Trim for the forearm crutches that go with our exoskeleton: a plain band round the upper tube, in two places on each crutch. It carries nothing and only has to stay put when the crutch is knocked over.

The tube is 28 mm across. With the crutch's foot as datum and the grip set at 890 mm, the lower band starts at 586 mm. The first hole for the height button has its centre at 600 mm and is 6.5 mm wide; it must stay free. The upper band starts 44 mm past the point where the tube's two straight axes cross, on the forearm part. Both can be slid on from the tube's nearer end before the fittings at that end. The grip can't pass the bend and also comes on from the lower end, so it must be on the tube before the lower band. 200 a year.

Nothing loads this band, so it should be cheap and hard to break. A closed ring of PA12, dyed black, does both. It is small enough to be printed among larger nylon parts, so it needs neither a tool nor a set-up of its own.

The bore is 28.2 mm. That slides along the straight tube and leaves 0.1 mm all round for adhesive, which holds it without a screw or another hole in the tube. A printed bore can come out some 0.3 mm small, more than the 0.2 mm of play, so try each ring on the tube and sand a tight one until it slides.

With 33 mm outside, the wall is 2.4 mm, stout enough for a fall on a hard floor. At 5 mm wide, the lower ring ends at 591 mm, nearly 6 mm short of the first button hole's edge. The same ring serves both places.

The model, in OpenSCAD:

```openscad
// Crutch ring, drawn with its lower end at Z = 0, not at its height above the crutch's foot.

$fn = 96;

CRUTCH_RING = [33, 5, 586, 44];
UPPER_TUBE = [28, 1.2];

d = CRUTCH_RING[0];
bore = UPPER_TUBE[0] + 0.2;
high = CRUTCH_RING[1];

module ring() {
    linear_extrude(high)
        difference() {
            circle(d = d);
            circle(d = bore);
        }
}

ring();
```
